- A cap for the right front corner of a drone's deck, where an arm is bolted on. It hides the bolt heads and closes a gap beside the nose canopy.
- Datum: centre plane x = 0, aircraft's centre y = 0 (nose negative), deck top z = 0.
- The deck's ear is 76 wide. Its outer edge runs from (212, -200) to (186, -271).
- M5 bolt heads, 8.5 across and 5 high: (193.2, -205.7), (175.4, -254.6), (161.7, -221.9).
- M3 threads in the deck: (177, -217.9), (164.6, -243.2).
- The canopy's side runs at x = 168 back from y = -205; ahead of that its rim heads for (115, -337) and climbs 0.45 mm per mm. The wedge under the rim is open from y = -205 to -262. Beside it the deck ends at y = -256; from there to -262 the opening reaches 3 below the deck's top, down to the housing's rim.
- A folded arm's radiator passes 38 above the deck.
- No load but air and hands; sun and spray mist.
- 300 a year.

The cap joins a flat pad to a thin upright web along a slanted cheek, and its shape fits one side only. At 300 a year that doesn't earn a mould, so it is printed in PA12 powder, which needs no supports under the bolt pockets.

The pad is 7 mm thick. Pockets 10 mm wide and 5.4 mm deep swallow the 5 mm bolt heads and leave 1.6 mm above them. Only the head at (161.7, -221.9) has less: it lies half under the canopy, whose rim cuts the pocket's roof down to nothing at the back, and the pocket opens inward through the web. The canopy hides that edge. The pad's edges slope by 15°. A 3 mm web rises from the deck to 0.3 mm below the canopy's rim and fills the open wedge; at its front it stands about 25 mm above the deck, well under the passing radiator. Ahead of the deck's edge, from y = -256.4 to its front end, the web has a foot that reaches 2.7 mm down from z = 0 and ends 0.3 mm above the housing's rim. A web that stopped at z = 0 all along would leave a hole there 6 mm long and 3 mm high, and let spray mist in to the electronics. The pad is also cut back 0.3 mm from the canopy's skirt, so the canopy lifts off without it. Behind y = -202 the pad follows the cheek's line instead, and the gap widens to about 7 mm; the canopy stands on the deck there, so nothing is left open.

Two 3.4 mm holes take the M3 screws, with a low oval between them.

The model, in CadQuery:

```python
"""Right shoulder. Covers the bolts on the deck's ear and closes the cheek under the canopy. Drawn at its height in the aircraft: the deck's top lies at z = 643."""

import math
import cadquery as cq

SIDE_ROTOR = (890, 487)
SWEEP = 20  # of the side arms, from square; all six motors stand upright
SIDE_REACH = 733  # from the fold's thread to the rotor
DECK = 3
RAIL_HIGH = 640
CLAMP_BOLT = 26
SIDE_STATIONS = (-18, -66)  # of the two clamps along a root
HEAD_DECK_TOP = RAIL_HIGH + DECK
EAR_HALF = 38
EAR_FACE = -2
EAR_DEPTH = 100
NOSE_TIP, NOSE_CORNER, CHEEK_START = (0, -376, 720), (115, -337, 703), (168, -205, HEAD_DECK_TOP)
CHEEK_LEAN = 6
CHEEK_END = -262
SHOULDER_T, SHOULDER_SCREWS, SHOULDER_BOSS, SHOULDER_WEB = 7, ((-29, 9), (-32, -19)), (17, 8, 1.5), 3
CLEAR = {3: 3.4, 4: 4.5, 5: 5.5, 6: 6.6}
UP = (0, 0, 1)
SIDES = (-1, 1)


def sin(a):
    return math.sin(math.radians(a))


def cos(a):
    return math.cos(math.radians(a))


def tan(a):
    return math.tan(math.radians(a))


def facet(a, b, c, inside):
    """The plane through three corners, as (point, normal away from inside)."""
    a, b, c = cq.Vector(a), cq.Vector(b), cq.Vector(c)
    normal = (b - a).cross(c - a).normalized()
    return a, normal * math.copysign(1, normal.dot(a - cq.Vector(inside)))


def wall(a, b, lean, inside):
    """The plane through a and b that leans outward by lean as it rises."""
    along = cq.Vector(b) - cq.Vector(a)
    out = cq.Vector(along.y, -along.x, 0).normalized()
    out = out * math.copysign(1, out.dot(cq.Vector(a) - cq.Vector(inside)))
    return facet(a, b, cq.Vector(a) + out * tan(lean) + cq.Vector(UP), inside)


def behind(plane, inset=0):
    """A large block behind a facet."""
    point, normal = plane
    return cq.Workplane(cq.Plane(origin=point - normal * inset, normal=normal)).rect(1000, 1000).extrude(-500)


# The front right arm's root, on the deck
ROOT = cq.Plane(
    origin=(SIDE_ROTOR[0] - SIDE_REACH * cos(SWEEP), -SIDE_ROTOR[1] + SIDE_REACH * sin(SWEEP), HEAD_DECK_TOP),
    xDir=(cos(SWEEP), -sin(SWEEP), 0),
    normal=UP,
)
BOLTS = [(x, s * CLAMP_BOLT) for x in SIDE_STATIONS for s in SIDES]
BOLTS.append((sum(SIDE_STATIONS) / 2, 0))  # keys the root in shear; its lock nut is only run up

IN_HEAD = (0, -230, 640)
CHEEK = wall(CHEEK_START, NOSE_CORNER, CHEEK_LEAN, IN_HEAD)
HEAD_RIM = facet(CHEEK_START, NOSE_TIP, (-CHEEK_START[0], *CHEEK_START[1:]), (0, -300, 0))

shoulder = (
    cq.Workplane(ROOT)
    .moveTo((EAR_FACE - EAR_DEPTH) / 2, 0)
    .rect(EAR_DEPTH + EAR_FACE, 2 * EAR_HALF)
    .extrude(SHOULDER_T, taper=15)
    .cut(behind(CHEEK, 1))
)

skirt = [wall(CHEEK_START, end, 0, IN_HEAD) for end in (NOSE_CORNER, (CHEEK_START[0], 0, HEAD_DECK_TOP))]
canopy = behind((HEAD_RIM[0], HEAD_RIM[1] * -1), -0.3)
for side in skirt:
    canopy = canopy.intersect(behind(side, -0.3))
shoulder = shoulder.cut(canopy)

web_start = CHEEK_END + 0.4
web = cq.Workplane("XY", origin=(100, web_start, HEAD_DECK_TOP)).box(
    100, CHEEK_START[1] - 8 - web_start, 700 - HEAD_DECK_TOP, centered=False
)
foot = cq.Workplane("XY", origin=(100, web_start, RAIL_HIGH + 0.3)).box(
    100, 5.2, DECK - 0.3, centered=False
)  # its foot, ahead of the deck's edge, over the housing's rim
web = (
    web.union(foot)
    .intersect(behind(CHEEK))
    .intersect(behind((HEAD_RIM[0] - cq.Vector(0, 0, 0.3), HEAD_RIM[1])))
    .cut(behind(CHEEK, SHOULDER_WEB))
)

(ax, ay), (bx, by) = SHOULDER_SCREWS
boss = (  # the oval between its screws
    cq.Workplane(ROOT)
    .workplane(offset=SHOULDER_T)
    .pushPoints([((ax + bx) / 2, (ay + by) / 2)])
    .slot2D(*SHOULDER_BOSS[:2], math.degrees(math.atan2(by - ay, bx - ax)))
    .extrude(SHOULDER_BOSS[2], taper=15)
)

shoulder = (
    shoulder.union(web)
    .union(boss)
    .cut(cq.Workplane(ROOT).pushPoints(BOLTS).circle(10 / 2).extrude(5.4))
    .cut(cq.Workplane(ROOT).pushPoints(SHOULDER_SCREWS).circle(CLEAR[3] / 2).extrude(SHOULDER_T))
)

result = shoulder
```
